- One of two equal pulleys that carry torque along an arm by steel ropes; up to 14 N m, less than one turn.
- Datum: pulley centre.
- Shaft Ø14.98 with a Ø4 cross hole at the centre. Bearing rings or a shoulder may stand 6 mm to each side.
- Ropes: Ø1.5, two side by side in each of two lanes, 3 mm to either side of centre. The runs leave through Ø5 holes 36 mm apart. Each run carries up to 1 kN.
- All ropes end in a steel block, 15.84 wide and 11 thick, that lies from 10.3 to 19 mm off the axis, square to the cross hole. Two M3 screws through its foot lift it up to 1.5 mm to tension the ropes.
- A guard limits the radius to 23 mm.
- 200 a year.

The holes 36 mm apart fix the size: a 35.5 mm groove floor puts the ropes' centres on 37 mm. Each groove is 3.2 mm wide for two 1.5 mm ropes, and the rim, at 39 mm, stands just above them. Short bosses make the hub 11.9 mm long, so that it turns between its neighbours with 0.05 mm a side.

A notch 16 mm wide takes the rope block with 0.08 mm on each side. Its floor is 9.5 mm from the axis, which leaves 2 mm over the bore for the jack screws to press on.

A 4 mm coiled pin carries the torque: 14 N m across 15 mm is 933 N on each end, or about 100 MPa. I turn the pulley from 6061, then mill the notch and drill for the pin.

The part in CadQuery (millimetres):

```python
"""Pulley."""

import cadquery as cq

LOOP_LANES = (-3, 3)
LANE_W = 3.2
PULLEY_FLOOR = 35.5
PULLEY_D = 39
PULLEY_HALF = 5.5
HUB_D = 19
HUB_HALF = 5.95
BORE_D = 15
EDGE = 0.2
NOTCH_W = 16
NOTCH_FLOOR = 9.5


def make_pulley():
    rim, hub, bore = PULLEY_D / 2, HUB_D / 2, BORE_D / 2

    # The profile as (radius, z), with each outside corner chamfered
    pulley = (
        cq.Workplane("XZ")
        .polyline([
            (hub - EDGE, -HUB_HALF),
            (hub, -HUB_HALF + EDGE),
            (hub, -PULLEY_HALF),
            (rim - EDGE, -PULLEY_HALF),
            (rim, -PULLEY_HALF + EDGE),
            (rim, PULLEY_HALF - EDGE),
            (rim - EDGE, PULLEY_HALF),
            (hub, PULLEY_HALF),
            (hub, HUB_HALF - EDGE),
            (hub - EDGE, HUB_HALF),
            (bore + EDGE, HUB_HALF),
            (bore, HUB_HALF - EDGE),
            (bore, -HUB_HALF + EDGE),
            (bore + EDGE, -HUB_HALF),
        ])
        .close()
        .revolve(360, (0, 0, 0), (0, 1, 0))
    )

    for z in LOOP_LANES:
        groove = (
            cq.Workplane("XY", origin=(0, 0, z - LANE_W / 2))
            .circle(rim + 1)
            .circle(PULLEY_FLOOR / 2)
            .extrude(LANE_W)
        )
        pulley = pulley.cut(groove)

    cross_hole = cq.Workplane("YZ").circle(4 / 2).extrude(PULLEY_D / 2, both=True)
    notch = cq.Workplane("XY", origin=(0, -PULLEY_D, 0)).box(
        NOTCH_W, PULLEY_D - NOTCH_FLOOR, 2 * PULLEY_HALF, centered=(True, False, True)
    )
    return pulley.cut(cross_hole).cut(notch)


result = make_pulley()
```
